The two plastic covers of a powered arm's housing are screwed to four posts on a metal plate. They come off at every repair, so the threads must last. The posts carry the covers, a 0.24 kg battery and the push of a hand on the stop button.

Measure from the plate's upper face, and inward from the face where the covers' pads rest. The plate has two countersunk M3 holes for each post, 9 mm apart and 4.4 mm inward; its screws reach 6 mm above the plate. Midway between them, each cover has one M3 screw entering from outside, at heights 8 and 20 mm, with 7.2 mm past the pad.

At the tightest place a drive housing of 37.5 mm radius has its axis 38.2 mm inward and 32 mm to one side. A circuit board's edge stands 9 mm to the other side. We need 600 a year.

Threads in plastic would wear out with repeated repairs, so this is a plain aluminium block. 6061-T6 is enough for loads this light.

It is 16 mm wide, which leaves 1 mm to the circuit board. At 8 mm deep it holds the whole 7.2 mm of cover screw and still passes the drive housing by about 1.5 mm. It stands 25 mm high, 5 mm past the upper screw's centre.

The two base holes have 7 mm of thread for 6 mm of screw. They are drilled 2 mm deeper than that, to the level of the lower cross hole, but with 9 mm between them 1.75 mm of metal remains on each side of it.

The outline and base holes are milled from the base end. The two cross holes are then tapped in a jig. The upright edges are rounded to 1 mm.

The part in FreeCAD (millimetres):

```python
"""Shell post. Heights here count from the underside of the 4 mm plate, so the post's base is at z = 4; y = 0 is the face where the covers' pads rest, and inward is -y."""

import FreeCAD as App
import Part
from FreeCAD import Vector

PITCH = {2: 0.4, 2.5: 0.45, 3: 0.5, 4: 0.7, 6: 1}
SPINE_T = 4
POST_W = 16
POST_D = 8
POST_TOP = 29
POST_PITCH = 9
SHELL_SCREW_Z = (12, 24)


def tapped(at, way, d, length, through=False):
    """A tapped hole; a blind one is drilled four pitches deeper."""
    thread = Part.makeCylinder(d / 2, length, at, way)
    if through:
        return thread
    core = Part.makeCylinder((d - PITCH[d]) / 2, 4 * PITCH[d], at + way * length, way)
    return thread.fuse(core)


OUT = Vector(0, 0, 1)
POST_BASE = [(x, -POST_D / 2 - 0.4) for x in (-POST_PITCH / 2, POST_PITCH / 2)]
POST_HOLES = [tapped(Vector(*p, SPINE_T), OUT, 3, 7) for p in POST_BASE] + [tapped(Vector(0, 0, z), Vector(0, -1, 0), 3, POST_D, True) for z in SHELL_SCREW_Z]


def make_shell_post():
    post = Part.makeBox(POST_W, POST_D, POST_TOP - SPINE_T, Vector(-POST_W / 2, -POST_D, SPINE_T))
    uprights = [e for e in post.Edges if abs(e.Vertexes[0].Z - e.Vertexes[1].Z) > 1]
    post = post.makeFillet(1, uprights)
    for room in POST_HOLES:
        post = post.cut(room)
    return post


result = make_shell_post()
Part.show(result)
```
